Some customers add an M12 barrel sensor that looks forward from the front of our mobile base. We want a small holder for it on every base, 100 a year.

The datum is the deck's top face. The deck is 7.94 mm thick. At its front edge is a notch 44 wide and 17 deep. The sensor's axis should lie 15 mm below the datum, so that its barrel runs back under the deck, and the holder should stand 1 mm behind the front edge. Behind the notch, 24 mm from the front edge and 2 mm to the right of the notch's middle as seen from the front, is an M4 thread in the deck. Under the deck, 11 mm to the right of this thread and 13.7 mm behind it, hangs the head of an M6 screw, 10 across and 6 high. On the deck, the foot of a camera bracket begins 12 mm to the right of the thread. The holder may reach 35 mm below the datum.

The sensor weighs under 100 g and is held by its own two nuts. The place is dry, but feet will knock it.

A sensor this light needs only a bracket, so I use one piece of 1.9 mm DC01 sheet, cut by laser, bent once and painted. Steel at this thickness takes a knock and can be bent back.

The foot is 20 mm wide and 30 long. It bridges the notch and rests on the last 14 mm of deck, where a 4.5 hole takes the M4 screw in the middle of that contact.

The front face drops through the notch and ends in a disc 30 across, its centre 15 below the deck's top. The 13 mm hole lets an M12 barrel through with 0.5 all round, and the disc gives both nuts a full seat. It passes the notch's sides with room to spare and ends 30 below the datum.

One screw means the eye can be swung a little to aim it before tightening. But a barrel that reaches over 32 mm behind the front face passes the M6 head with only 0.2 mm to spare, and 1 degree of swing to the left, as seen from the front, closes that gap. So push the barrel to the left in its hole before its nuts are tightened: this adds 0.5 mm, and leaves 2 degrees of swing to the left. To the right, the camera bracket leaves 6.

The model, in FreeCAD:

```python
"""Sensor eye."""

import math
import FreeCAD as App
import Part
from FreeCAD import Vector

CLEAR = {2: 2.2, 2.5: 2.9, 3: 3.4, 4: 4.5, 5: 5.5, 6: 6.6, 8: 9}
SHEET = 1.9
BEND_R = 1.6
EYE_D = 30
EYE_HOLE = 13
EYE_W = 20
EYE_FOOT = 30
EYE_Z = -15
EYE_SCREW = [(0, 23)]
OVER = 1  # cutting profiles run past the part by this much


def bent():
    """The section of the sheet with its bend radii, extruded across the eye."""
    x = -EYE_D / 2 - OVER
    low = EYE_Z - EYE_D / 2 - OVER
    outer = BEND_R + SHEET
    cy, cz = outer, -BEND_R
    k = math.sqrt(0.5)

    def p(y, z):
        return Vector(x, y, z)

    edges = [
        Part.LineSegment(p(EYE_FOOT, SHEET), p(cy, SHEET)).toShape(),
        Part.Arc(p(cy, SHEET), p(cy - outer * k, cz + outer * k), p(0, cz)).toShape(),
        Part.LineSegment(p(0, cz), p(0, low)).toShape(),
        Part.LineSegment(p(0, low), p(SHEET, low)).toShape(),
        Part.LineSegment(p(SHEET, low), p(SHEET, cz)).toShape(),
        Part.Arc(p(SHEET, cz), p(cy - BEND_R * k, cz + BEND_R * k), p(cy, 0)).toShape(),
        Part.LineSegment(p(cy, 0), p(EYE_FOOT, 0)).toShape(),
        Part.LineSegment(p(EYE_FOOT, 0), p(EYE_FOOT, SHEET)).toShape(),
    ]
    return Part.Face(Part.Wire(edges)).extrude(Vector(-2 * x, 0, 0))


def outline():
    """The front view of the eye, extruded along the foot."""
    w = EYE_W / 2
    r = EYE_D / 2
    top = SHEET + OVER
    join = EYE_Z + math.sqrt(r**2 - w**2)

    def p(x, z):
        return Vector(x, -OVER, z)

    edges = [
        Part.LineSegment(p(w, top), p(-w, top)).toShape(),
        Part.LineSegment(p(-w, top), p(-w, join)).toShape(),
        Part.Arc(p(-w, join), p(0, EYE_Z - r), p(w, join)).toShape(),
        Part.LineSegment(p(w, join), p(w, top)).toShape(),
    ]
    return Part.Face(Part.Wire(edges)).extrude(Vector(0, EYE_FOOT + 2 * OVER, 0))


eye = bent().common(outline()).removeSplitter()
eye = eye.cut(Part.makeCylinder(EYE_HOLE / 2, SHEET + 2 * OVER, Vector(0, -OVER, EYE_Z), Vector(0, 1, 0)))

corners = [
    e for e in eye.Edges
    if abs(e.CenterOfMass.y - EYE_FOOT) < 1e-3 and abs(abs(e.CenterOfMass.x) - EYE_W / 2) < 1e-3
]
eye = eye.makeFillet(2, corners)

for x, y in EYE_SCREW:
    eye = eye.cut(Part.makeCylinder(CLEAR[4] / 2, SHEET + 2 * OVER, Vector(x, y, -OVER)))

result = eye
Part.show(result)
```
